- Carries an actuator's aluminium piston in its barrel, so that metal never touches metal.
- Barrel: honed aluminium, bore 40 H8.
- Piston: 39 mm in diameter. Its two grooves have a floor of 36.94 mm, are 6.2 mm wide, and begin 16 and 33 mm from its rear face. Each takes one ring.
- Side load: up to 225 N on one ring, from a tool carried at full reach.
- Sliding at up to 250 mm/s, over 250 mm.
- The piston is in one piece, so the ring has to get over its 39 mm edge.
- Air must be able to pass. No pressure to seal.
- 800 a year.

Since nothing has to be sealed, the ring can be split, and the split solves two needs: the ring springs open over the piston, and air passes through the gap. I make the gap 2 mm, which also leaves room for the plastic to grow when warm.

The outside is 39.94 mm, for 0.06 mm of play in a 40 mm bore. More play would let the tool sag. With a wall of 1.5 mm the ring sits on the groove's floor and stands 0.47 mm out of the piston, which keeps the aluminium off the barrel. It is 6 mm wide, 0.2 mm less than its groove.

At 225 N the pressure is 225 / (40 x 6) = 0.94 MPa, light for acetal, which slides well on a honed surface.

The rings are turned from thick tube at their fitted size and then slit. A mould would not pay for 800 a year.

The model, in FreeCAD:

```python
"""Wear ring."""

import FreeCAD as App
import Part
from FreeCAD import Vector

BORE = 40  # the barrel's, honed H8; it guides the piston
RING_PLAY = 0.06
RING_T = 1.5
RING_W = 6
RING_GAP = 2
RING_D = BORE - RING_PLAY
GROOVE_D = RING_D - 2 * RING_T

ring = Part.makeCylinder(RING_D / 2, RING_W)
ring = ring.cut(Part.makeCylinder(GROOVE_D / 2, RING_W))

# opens the ring, and lets air pass the piston
gap = Part.makeBox(RING_GAP, 4 * RING_T, RING_W, Vector(-RING_GAP / 2, RING_D / 2 - 2 * RING_T, 0))
ring = ring.cut(gap)

result = ring
Part.show(result)
```
